Cameras tilt in a cradle between two upright cheeks. One pivot is driven; this part is the free one, and the cameras' cables leave through it.

- Datum: the cradle's end face on the tilt axis, outward positive.
- A network plug that needs a circle of 15 must pass, inside a nylon sleeve of 15 x 16 that guards the cables.
- The cradle has a 20 mm bore, 6 deep, and M3 threads on a radius of 15.5 at 30, 150 and 270 degrees.
- A camera cover, 2.5 thick, has a 50.5 bore that needs a rim to centre it.
- The cheek spans 8 to 18. Its ball bearing, 20 x 32 x 7, starts at 8; only the inner ring, up to 23.8 across, may be touched.
- It swings by 105 degrees, under less than 25 N.
- 150 a year.

The plug decides the size: a circle of 15 plus the sleeve asks for a 16 mm bore. In a bearing of 20 that leaves a wall of 2 mm, ample for 25 N. Turned from 7075 bar, it keeps bore, pilot and seat on one axis.

The pilot is 19.97 across and 5 long, so it doesn't reach through the cradle's 6 mm. A flange of 50 x 3 lies on the cradle's end face and has three holes of 3.4 for its screws; its rim centres the cover.

From the flange a collar of 22.5 reaches to 8, where it stops the bearing's inner ring without touching the seal. The seat is 20.01, a light press, and ends at 18, flush with the cheek. Both mouths of the bore are chamfered by 0.5.

The part in CadQuery (millimetres):

```python
"""Cable trunnion."""

import math
import cadquery as cq

CLEAR = {3: 3.4, 4: 4.5, 5: 5.5, 6: 6.6, 8: 9}
LEAD_IN = 0.5


def polar(r, *angles):
    return [(r * math.cos(math.radians(a)), r * math.sin(math.radians(a))) for a in angles]


HOLLOW_D = 20
HOLLOW_BORE = 16
FLANGE_D = 50
CHEEK_X = 58
CHEEK_T = 10
CRADLE_X = 50
TRUNNION_FLANGE = 3
TRUNNION_PILOT = 5
TRUNNION_HOLES = polar(15.5, 30, 150, 270)


def turned(profile):
    """A solid of revolution about z, through (radius, z)."""
    return cq.Workplane("XZ").polyline(profile).close().revolve(360, (0, 0, 0), (0, 1, 0))


def hollow_shaft(outside):
    """Closes a profile of (radius, z) with the cable bore and its chamfered mouths."""
    r, low, high = HOLLOW_BORE / 2, outside[0][1], outside[-1][1]
    return turned([(r, low + LEAD_IN), (r + LEAD_IN, low), *outside, (r + LEAD_IN, high), (r, high - LEAD_IN)])


TRUNNION_SEAT = HOLLOW_D / 2 + 0.005


def trunnion(end):
    """Its origin is on the inner face of its flange, which lies on the cradle; end is its profile beyond the bearing."""
    pilot, flange, collar, shoulder = HOLLOW_D / 2 - 0.015, FLANGE_D / 2, HOLLOW_D / 2 + 1.25, CHEEK_X - CRADLE_X
    outside = [(pilot - LEAD_IN, -TRUNNION_PILOT), (pilot, LEAD_IN - TRUNNION_PILOT), (pilot, 0), (flange, 0), (flange, TRUNNION_FLANGE), (collar, TRUNNION_FLANGE)]
    holes = cq.Workplane("XY").pushPoints(TRUNNION_HOLES).circle(CLEAR[3] / 2).extrude(TRUNNION_FLANGE)
    return hollow_shaft([*outside, (collar, shoulder), (TRUNNION_SEAT, shoulder), *end]).cut(holes)


end = CHEEK_X + CHEEK_T - CRADLE_X

result = trunnion([(TRUNNION_SEAT, end - LEAD_IN), (TRUNNION_SEAT - LEAD_IN, end)])
```
